Six ground plates in a high-speed connector need a common electrical tie at their rear edges. The datum is the middle of the row.

- Plates 0.2 mm thick, at y ±2.4, ±4.8 and ±7.2 mm.
- Each has a tab 1.04 mm high that stands 0.8 mm out of the wafers' flat rear face. The last 0.3 mm tapers to 0.5 mm high.
- The bar lies against that rear face; the shell's side walls are 18.65 mm apart.
- Cooling air leaves past the bar, so it should cover little height.
- Lasting contact at all six tabs without solder, from −40 to 85 °C.
- Carries return current only; no outside load.
- Each connector has two, at different heights: 400,000 a year.

Six closed slots in a flat strip take all six tabs in one push. Each slot is 1.0 high for a tab of 1.04, so the fit has 0.04 of interference, which holds the bar in place until it is welded. The tabs' own taper leads them in by height, but not sideways: slots 0.2 wide for plates 0.2 thick would leave no room for plating or for errors in the plates' places. So the slots are 0.3 wide, which gives 0.05 on each side; the tabs are gripped at the slots' ends, so this costs no grip.

Phosphor bronze, 0.2 thick, conducts, but a closed slot has too little spring to keep its grip. The interference is 0.04 / 1.04 = 3.8% of the tab's height, and hard bronze yields at about 0.5%, or 0.005 mm; the rest is squeezed or scraped off the edges. The push alone can't be counted on for lasting contact at all six tabs, so after it each tab is laser-welded to the bar from the rear, with a spot of about 0.3 mm at one end of its slot. That makes 2.4 million welds a year. The melt must stay shallower than the bar's 0.2, for the wafers' plastic lies right behind it. Gold plating keeps the contact faces clean. A progressive die blanks the bar flat, and it is plated on the reel.

The bar is 15.7 long, which leaves 0.5 of metal outside the end slots. Its height of 2.4 leaves 0.7 above and below each slot and blocks little of the air's way out. The corners are rounded by 0.3.

The part in CadQuery (millimetres):

```python
"""Ground bar. The middle of the row is at y = 0 and z = 0; the wafers' rear face is at x = 85.8."""

import cadquery as cq

GAP = 0.3
FIT = 0.1
COLUMNS, PITCH = "GSSGSSGSSPPSGSSGSSG", 0.8  # ground, signal and power, from the near side
STACK_W = len(COLUMNS) * PITCH + 2 * FIT
WAFER_END = 85.8
BAR_H = 2.4
BAR_SLOT = 1
CONTACT_T = 0.2


def columns_y(letter):
    return [(i - (len(COLUMNS) - 1) / 2) * PITCH for i, column in enumerate(COLUMNS) if column == letter]


plane = cq.Workplane("YZ", origin=(WAFER_END, 0, 0))

# Wider than the plates, for plating and errors of place; the tabs are gripped at the slots' ends, and welded there
slots = (
    plane.pushPoints([(y, 0) for y in columns_y("G")])
    .rect(CONTACT_T + FIT, BAR_SLOT)
    .extrude(CONTACT_T)
)

bar = (
    plane.rect(STACK_W + GAP, BAR_H)
    .extrude(CONTACT_T)
    .edges("|X")
    .fillet(GAP)
    .cut(slots)
)

result = bar
```
